At each end of a robot's caster suspension a square bar turns on a 6 mm pin, and this part holds the pin's bush above the base plate. The axis is 58.9 mm above the plate. The bush is 8 mm outside, with a body 3 mm long and a flange of 12 × 1 mm that must face the bar, 168.5 mm from the bar's middle. The base plate has two 5.5 mm holes for screws from below, 155.4 mm from that middle and 6.5 mm to each side of the axis. The bar swings by a few degrees only, but a jolt on the caster can lift the bush with 260 N. Make 2,000 a year, two to a robot, and let the last one go on after the bar is in place.

A bent angle does this job: a foot for the screws and an upright for the bush. It is laser-cut from 3.42 mm sheet in 5052 and bent once. The bush's seat is drilled and reamed afterwards, measured from the foot, so the bend's tolerance doesn't shift the axis height.

The foot points inward under the bar's end, where the plate's holes are, and carries two pressed-in M5 nuts for the screws from below. That also lets the second cheek slide over its pin last.

The lift acts about 16 mm from the screw line. 260 N × 15.8 mm on a 28 mm wide foot, less its two 6.4 mm holes, gives about 140 MPa, against a yield of some 190. The upright ends 12 mm above the axis, with rounded corners.

CAD program (FreeCAD, mm):

```python
"""Caster cheek. Carries one end of the torsion bar; its origin is under its outer face."""

import math

import FreeCAD as App
import Part
from FreeCAD import Vector

BASE_Z = 25
BASE_T = 3.42
CLINCH_M5_HOLE = 6.4
CASTER_H = 72
SWING_T = 6.35
TORSION_SIDE = 11.112
PIVOT_BUSH_OD = 8
PIVOT_RISE = SWING_T + TORSION_SIDE / 2
CHEEK_L, CHEEK_FOOT, CHEEK_SCREW_X, CHEEK_SCREW_Y = 28, 25, 6.5, 17.5

pivot = CASTER_H + PIVOT_RISE - BASE_Z
top = pivot + 12
bend = 2 * BASE_T  # outer radius; the inner one is BASE_T, about the same centre


def at(y, z):
    """A point of the section, on the cheek's low x side."""
    return Vector(-CHEEK_L / 2, y, z)


def on_bend(radius):
    """The middle of a bend arc."""
    d = radius * math.sqrt(0.5)
    return at(-bend + d, bend - d)


section = Part.Wire([
    Part.LineSegment(at(-CHEEK_FOOT, 0), at(-bend, 0)).toShape(),
    Part.Arc(at(-bend, 0), on_bend(bend), at(0, bend)).toShape(),
    Part.LineSegment(at(0, bend), at(0, top)).toShape(),
    Part.LineSegment(at(0, top), at(-BASE_T, top)).toShape(),
    Part.LineSegment(at(-BASE_T, top), at(-BASE_T, bend)).toShape(),
    Part.Arc(at(-BASE_T, bend), on_bend(BASE_T), at(-bend, BASE_T)).toShape(),
    Part.LineSegment(at(-bend, BASE_T), at(-CHEEK_FOOT, BASE_T)).toShape(),
    Part.LineSegment(at(-CHEEK_FOOT, BASE_T), at(-CHEEK_FOOT, 0)).toShape(),
])
p = Part.Face(section).extrude(Vector(CHEEK_L, 0, 0))

corners = [
    e for e in p.Edges
    if abs(e.CenterOfMass.z - top) < 1e-3 and abs(abs(e.CenterOfMass.x) - CHEEK_L / 2) < 1e-3
]
p = p.makeFillet(10, corners)

holes = [
    Part.makeCylinder(CLINCH_M5_HOLE / 2, BASE_T + 2, Vector(x, -CHEEK_SCREW_Y, -1))
    for x in (-CHEEK_SCREW_X, CHEEK_SCREW_X)
]
holes.append(Part.makeCylinder(PIVOT_BUSH_OD / 2, BASE_T + 2, Vector(0, 1, pivot), Vector(0, -1, 0)))
for hole in holes:
    p = p.cut(hole)

result = p
Part.show(result)
```
